The back of a desktop robot's base holds mains parts and needs a closure that also carries the power inlet, a fan and a controller. Positions are given from the centre line, plus to the right as seen from the robot's front, and up from the bench. The frame ends have M4 threads at ±383.5 mm, 39 and 124 mm high; the deck's underside is at 162.5 mm, and the side covers leave 797 mm between them. A 60 mm fan with M4 threads on a 50 mm square sits inside at 0/124, a snap-in inlet with a 27 × 31 mm body at −320/136, an M4 press-in earth stud at −260/100, and a controller with a 140 × 70 mm body and M4 fixings 156 mm apart at 170/84. Fingers must not reach the fan. It is used indoors, and 300 are made a year.

Everything here is a flat face with cut-outs, so I laser-cut it from 1.52 mm DC01, fold it once and powder-coat it. Before coating, the earth stud is pressed into its 4 mm hole, and its thread and a 12 mm circle round it on the inner face are masked: the earth lead's ring tag must lie on bare steel.

The sheet is 793 mm wide, 2 mm short of the covers at each side. It runs from 31 mm above the bench to 0.2 mm under the deck. There a 13 mm flange turns inward, which stiffens the long top edge and backs the joint.

Seven slots of 40 × 4 mm let the fan's air out, about 1,100 mm² in all, and are too narrow for a finger. The inlet's opening is 27.4 × 31.4 mm and the controller's 140.6 × 70.6 mm. The controller's fixings get 5.4 mm holes for press-in M4 nuts, because the sheet is too thin for a good thread. The frame and fan screws pass through 4.5 mm holes.

CAD program (build123d, mm):

```python
"""Rear panel."""

from build123d import *

SHEET = 1.52
CLEAR = {3: 3.4, 4: 4.5, 5: 5.5, 6: 6.6, 8: 9.0, 10: 11.0}
COUNTERBORE = {3: 6.5, 4: 8.2, 5: 9.5, 6: 11.0, 8: 14.0}
HALF, REAR_Y, DECK_Z, SKIRT_Z = 400, 683, 164, 31
UNDER_DECK = DECK_Z - SHEET
PROFILE_W = 30
PROFILE_H = 95
PROFILE_END = 10
FLOOR_Z = 34
FRAME_MID = FLOOR_Z + PROFILE_H / 2
FRAME_OUT = HALF - SHEET
FRAME_X = FRAME_OUT - PROFILE_W / 2
FAN_AT, INLET_AT, EARTH_AT = (0, 124), (-320, 136), (-260, 100)
TUNER, TUNER_AT = (140, 70, 36), (170, 84)  # the feeder controller sits in the rear panel, with its knobs outside
X, Y, Z = Vector(1, 0, 0), Vector(0, 1, 0), Vector(0, 0, 1)
WAY = {"x": X, "y": Y, "z": Z, "+x": X, "+y": Y, "+z": Z, "-x": -X, "-y": -Y, "-z": -Z}
CUT = Mode.SUBTRACT


def about(middle, size):
    return middle - size / 2, middle + size / 2


def grid(us, vs):
    return [(u, v) for u in us for v in vs]


def both(u):
    return -u, u


def plane_at(axis, at):
    return {"x": Plane.YZ.offset(at), "y": Plane.XZ.offset(-at), "z": Plane.XY.offset(at)}[axis]


def frame(origin, x_way, z_way):
    return Plane(origin, x_way, z_way).location


HERE = Location()
TUNER_PLACE = frame((TUNER_AT[0], REAR_Y, TUNER_AT[1]), X, Y)


class Screws:
    """A pattern of like screws. The heads bear at `at` and look toward `side`; the thread begins `grip` under them."""

    def __init__(self, kind, d, length, side, at, points, grip):
        self.kind, self.d, self.length, self.grip = kind, d, length, grip
        face = plane_at(side[1], at)
        self.places = [frame(face.from_local_coords(p), face.x_dir, WAY[side]) for p in points]

    def only(self, places):
        others = Screws(self.kind, self.d, self.length, "+z", 0, [], self.grip)
        others.places = places
        return others

    def at(self, *frames):
        return self.only([f * p for f in frames for p in self.places])


REAR_SCREWS = {s: Screws("Button", 4, 8, "+y", REAR_Y, grid([s * FRAME_X], about(FRAME_MID, PROFILE_H - PROFILE_END)), SHEET) for s in both(1)}
FAN_SCREWS = Screws("Button", 4, 10, "+y", REAR_Y, grid(about(FAN_AT[0], 50), about(FAN_AT[1], 50)), SHEET)
TUNER_SCREWS = Screws("Button", 4, 8, "+z", 2, grid(about(0, TUNER[0] + 16), [0]), 2)


def outline(points):
    """A closed sketch through (u, v), or (u, v, corner radius)."""
    with BuildSketch(mode=Mode.PRIVATE) as sketch:
        Polygon(*[p[:2] for p in points], align=None)
        for u, v, r in (p for p in points if len(p) > 2 and p[2]):
            fillet(sketch.vertices().sort_by_distance((u, v, 0))[0], r)
    return sketch.sketch


def corners(us, vs, r=0):
    return [(us[0], vs[0], r), (us[1], vs[0], r), (us[1], vs[1], r), (us[0], vs[1], r)]


def push(sketch, axis, span, mode=Mode.ADD, at=HERE):
    """Extrudes a sketch along x, y or z over a span; u and v are the other two axes."""
    way = Plane(at).from_local_coords(WAY[axis]) - at.position
    extrude(sketch.moved(at * plane_at(axis, min(span)).location), abs(span[1] - span[0]), dir=way, mode=mode)


def prism(points, axis, span, mode=Mode.ADD, at=HERE):
    push(outline(points), axis, span, mode, at)


def block(xs, ys, zs, mode=Mode.ADD, r=0, at=HERE):
    prism(corners(xs, ys, r), "z", zs, mode, at)


def rounds(d, centres, axis, span, mode=Mode.ADD, at=HERE):
    with BuildSketch(mode=Mode.PRIVATE) as sketch:
        with Locations(*centres):
            Circle(d / 2)
    push(sketch.sketch, axis, span, mode, at)


def holes(d, centres, axis, span, at=HERE):
    rounds(d, centres, axis, span, CUT, at)


def slots(length, width, centres, axis, span, turn=0):
    with BuildSketch(mode=Mode.PRIVATE) as sketch:
        with Locations(*centres):
            SlotOverall(length, width, rotation=turn)
    push(sketch.sketch, axis, span, CUT)


def strip(path, t, r=None):
    """The section of sheet that lies to the left of a path, bent at each corner with the inner radius r."""
    points = [Vector(*p) for p in path]
    ways = [(b - a).normalized() for a, b in zip(points, points[1:])]
    near, far = [], []
    for p, a, b in zip(points, ways[:1] + ways, ways + ways[-1:]):
        q, turn = p + Z.cross(a + b) * (t / (1 + a.dot(b))), a.cross(b).Z
        radii = (0, 0) if abs(turn) < 1e-6 else ((r or t), (r or t) + t)[::-1 if turn > 0 else 1]
        near.append((p.X, p.Y, radii[0]))
        far.append((q.X, q.Y, radii[1]))
    return near + far[::-1]


def bores(places, d, start, end):
    with Locations(*[p * Pos(0, 0, -start) for p in places]):
        Cylinder(d / 2, end - start, align=(Align.CENTER, Align.CENTER, Align.MAX), mode=CUT)


def clearance(*patterns, sunk=0):
    """Clearance holes, with counterbores for sunk heads."""
    for s in patterns:
        bores(s.places, CLEAR[s.d], 0, s.grip)
        if sunk:
            bores(s.places, COUNTERBORE[s.d], -sunk, 0)


def clinch_holes(s, t):
    bores(s.places, {3: 4.2, 4: 5.4}[s.d], s.grip, s.grip + t)


with BuildPart() as panel:
    ys = (REAR_Y - SHEET, REAR_Y)
    prism(strip([(REAR_Y, SKIRT_Z), (REAR_Y, UNDER_DECK - 0.2), (REAR_Y - 13, UNDER_DECK - 0.2)], SHEET), "x", both(FRAME_OUT - 2))
    clearance(*REAR_SCREWS.values(), FAN_SCREWS)
    slots(40, 4, [(FAN_AT[0], FAN_AT[1] + 7 * k) for k in range(-3, 4)], "y", ys)
    block(about(INLET_AT[0], 27.4), ys, about(INLET_AT[1], 31.4), CUT)  # IEC 60320 C14 inlet with fuse
    holes(4, [EARTH_AT], "y", ys)
    block(about(TUNER_AT[0], TUNER[0] + 0.6), ys, about(TUNER_AT[1], TUNER[1] + 0.6), CUT)
    clinch_holes(TUNER_SCREWS.at(TUNER_PLACE), SHEET)

result = panel.part
```
